- Houses the two spur stages of a track drive, in grease, between a cover and a frame plate 30 mm apart.
- Datum: output axis at the cover joint; x toward the motor, z away from it.
- Output gear: 66.4 diameter, z 10 to 21. Its bearing carrier enters from the plate side: 50 register, six M4 screws on 62.
- Layshaft at (21.5, 32.5): gear 58.7 diameter, z 0.7 to 6.7; far end in a 608 bearing (22 x 7), z 21.7 to 28.7, pressed in.
- Motor pinion at (30, 0): 11.7 diameter.
- Cover: M4 threads at (58, 8), (-41, 0), (26, -36); 4 mm dowels at (46, -16), (-25, 42).
- M6 screws pass to the plate at (-7, ±56), (-41, ±24).
- Load: 1 kN on the 608 at 45 N m output.
- Mud outside; 600 a year.

Gear centres and bearing seats must agree closely, so I mill the case from 6061-T6 and cut rooms, seats and dowel holes in one set-up from the joint side. A second set-up faces and taps the back.

Three overlapping round rooms, 22 mm deep, follow the gears: radius 35, 31 and 9 mm. That leaves about 1.7 mm round each large gear. The outline is a taut line round the rooms and screws.

The back wall is 8 mm. It takes the carrier's M4 threads and the 608's seat: 21.98 mm, 6.7 deep, with a 0.3 relief for the inner ring. A closed floor of 1.0 mm keeps the grease in. At 1 kN the seat bears about 7 MPa. Between this seat and the carrier's bore, 39 - 25 - 11 = 3 mm of wall remain.

The cover's screws enter from the back in counterbores 6 mm deep, so their heads stay below the face that meets the plate.

The part in FreeCAD (millimetres):

```python
"""Gear case. z = 0 is the joint with the cover. Liquid gasket seals it, the carrier's flange and the motor's face; the gears run in grease."""

import math
import FreeCAD as App
import Part
from FreeCAD import Vector

CLEAR = {3: 3.4, 4: 4.5, 5: 5.5, 6: 6.6, 8: 9}  # clearance holes
MOTOR_OFFSET = 30
MODULE_1 = 0.8
PINION_1 = 12
WHEEL_1 = 72
MODULE_2 = 1
PINION_2 = 13
WHEEL_2 = 65
CENTRES_1, CENTRES_2 = MODULE_1 * (PINION_1 + WHEEL_1) / 2, MODULE_2 * (PINION_2 + WHEEL_2) / 2
LAY_ANGLE = math.acos((CENTRES_2**2 + MOTOR_OFFSET**2 - CENTRES_1**2) / (2 * CENTRES_2 * MOTOR_OFFSET))
LAY_AT, MOTOR_AT = (CENTRES_2 * math.cos(LAY_ANGLE), CENTRES_2 * math.sin(LAY_ANGLE)), (MOTOR_OFFSET, 0)
CASE_WALL = 8
CASE_DEEP = 22
CASE_H = CASE_DEEP + CASE_WALL
GEAR_ROOMS = (((0, 0), 35), (LAY_AT, 31), (MOTOR_AT, 9))
MOUNTS = ((-7, 56), (-41, 24), (-41, -24), (-7, -56))
CASE_SCREWS, DOWELS = ((58, 8), (-41, 0), (26, -36)), ((46, -16), (-25, 42))
CASE_RIM = ((CASE_SCREWS[0], 9), (LAY_AT, 35.5), *((at, 7) for at in MOUNTS), (CASE_SCREWS[2], 12))
DOWEL_D = 4
DOWEL_L = 10
COUNTERBORE = (8, 6)
BEARINGS = {"698": (8, 19, 6), "608": (8, 22, 7), "6002": (15, 32, 9), "6004": (20, 42, 12)}  # ISO 15: bore, outside, width
RELIEF_D = 15
CASE_RELIEF = 0.3
CASE_SEAT_L = 6.7  # depth of the seat for the 608 at the layshaft's pinion end
CARRIER_D = 50
FLANGE_PCD = 62
FLANGE_ANGLES = tuple(range(30, 390, 60))
LEAD_IN = 0.5
DOWEL_PRESS = 0.02
HOUSING_FIT = 0.02


def polar(r, degrees, about=(0, 0)):
    return (about[0] + r * math.cos(math.radians(degrees)), about[1] + r * math.sin(math.radians(degrees)))


def wrap(circles):
    """Where a taut line round the circles (centre, radius), taken anticlockwise, meets and leaves each: (centre, radius, from, to)."""
    leaves = []
    for (a, ra), (b, rb) in zip(circles, [*circles[1:], circles[0]]):
        leaves.append(math.degrees(math.atan2(b[1] - a[1], b[0] - a[0]) - math.acos((ra - rb) / math.dist(a, b))))
    return [(c, r, leaves[k - 1], leaves[k - 1] + (leaves[k] - leaves[k - 1]) % 360) for k, (c, r) in enumerate(circles)]


def wrap_face(circles):
    """The face inside that line."""
    arcs = wrap(circles)
    edges = []
    for (c, r, start, end), (next_c, next_r, next_start, _) in zip(arcs, [*arcs[1:], arcs[0]]):
        first, middle, last = [Vector(*polar(r, a, c), 0) for a in (start, (start + end) / 2, end)]
        edges.append(Part.Arc(first, middle, last).toShape())
        edges.append(Part.LineSegment(last, Vector(*polar(next_r, next_start, next_c), 0)).toShape())
    return Part.Face(Part.Wire(edges))


def mouth_of(shape, centre, d):
    """The edge where a bore of about this diameter begins."""
    circles = [e for e in shape.Edges if isinstance(e.Curve, Part.Circle)]
    return min(circles, key=lambda e: (e.Curve.Center - centre).Length + abs(e.Curve.Radius - d / 2))


outside = BEARINGS["608"][1]
case = wrap_face(CASE_RIM).extrude(Vector(0, 0, CASE_H))
for at, r in GEAR_ROOMS:
    case = case.cut(Part.makeCylinder(r, CASE_DEEP, Vector(*at, 0)))
case = case.cut(Part.makeCylinder(CARRIER_D / 2, CASE_H))
lay_seat = Vector(*LAY_AT, CASE_DEEP)
case = case.cut(Part.makeCylinder((outside - HOUSING_FIT) / 2, CASE_SEAT_L, lay_seat))
case = case.cut(Part.makeCylinder(RELIEF_D / 2, CASE_SEAT_L + CASE_RELIEF, lay_seat))
for at in MOUNTS:
    case = case.cut(Part.makeCylinder(CLEAR[6] / 2, CASE_H, Vector(*at, 0)))
for at in CASE_SCREWS:
    case = case.cut(Part.makeCylinder(CLEAR[4] / 2, CASE_H, Vector(*at, 0)))
    case = case.cut(Part.makeCylinder(COUNTERBORE[0] / 2, COUNTERBORE[1], Vector(*at, CASE_H - COUNTERBORE[1])))
for a in FLANGE_ANGLES:
    case = case.cut(Part.makeCylinder(4 / 2, CASE_WALL, Vector(*polar(FLANGE_PCD / 2, a), CASE_DEEP)))  # M4
for at in DOWELS:
    case = case.cut(Part.makeCylinder((DOWEL_D - DOWEL_PRESS) / 2, DOWEL_L + 1, Vector(*at, 0)))
case = case.removeSplitter()
case = case.makeChamfer(LEAD_IN, [mouth_of(case, Vector(0, 0, CASE_H), CARRIER_D), mouth_of(case, lay_seat, outside)])

result = case
Part.show(result)
```
